Two blades of a propeller pull outward on steel pins, one on each side of the hub. I want one plate across the tops of both pins that ties them together and covers the washers round them. 400,000 a year.

From the rotor's axis, the pins stand at ±34 mm. Each ends in a spigot 8.97 mm across and 3.8 mm high, above a 12 mm shoulder that the plate rests on; the last 0.4 mm of the spigot is chamfered. An M5 screw with a 15 mm washer goes into each pin and must clamp the plate, not the spigot. The rubber-faced stack under the plate is 30 mm across at each pin and needs an even press.

Each pin pulls outward with up to 2400 N. On some rotors a fixed tube, 19 mm across, passes along the axis and must not be touched. Rain and chemicals reach the part.

Both pulls meet in this plate and cancel, so it works as a flat tie. A flat tie at 400,000 a year is fine-blanked, with outline and holes cut in one stroke so that the holes keep their distance. Plain blanking would leave only about a third of each hole's wall smooth and to size, too little for the spigots to bear on.

At 4 mm it stands 0.2 mm above the spigots, and the screws press on the plate. The 9 mm holes leave 0.03 mm of play. Each spigot bears with 2400/(8.97 × 3.4) = 79 MPa; 5052-H32 yields at about 193.

A 22 mm hole in the middle clears the tube by 1.5 mm all round. It would weaken a straight strip, so the plate swells to 41 mm there. The section left is 76 mm² and carries 32 MPa.

Toward the ends it narrows to about 31 mm at the pins, and it ends 15 mm beyond them. That just covers the 30 mm stacks and adds little weight far from the axis.

CAD program (CadQuery, mm):

```python
"""Blade clamp."""

import cadquery as cq

SIDES = (1, -1)  # toward +x and -x
PIVOT_R = 34
PIN_SPIGOT = (9, 3.8)
CLAMP_T, CLAMP_BORE, CLAMP_HOLE = 4, 22, PIN_SPIGOT[0]  # fitted on both pins: it ties them against the blades' pull, 3800 N each at 2000 rpm, which it shares with the hub at the pins' other ends
CLAMP_OUTLINE = [(-49, -13, 11), (0, -21, 40), (49, -13, 11), (49, 13, 11), (0, 21, 40), (-49, 13, 11)]

PIVOTS = [(side * PIVOT_R, 0) for side in SIDES]

clamp = cq.Workplane("XY").polyline([(x, y) for x, y, _ in CLAMP_OUTLINE]).close().extrude(CLAMP_T)
for x, y, radius in CLAMP_OUTLINE:
    clamp = clamp.edges("|Z").edges(cq.selectors.NearestToPointSelector((x, y, CLAMP_T / 2))).fillet(radius)

clamp = (
    clamp.faces(">Z")
    .workplane(origin=(0, 0, 0))
    .hole(CLAMP_BORE)
    .pushPoints(PIVOTS)
    .hole(CLAMP_HOLE)
)

result = clamp
```
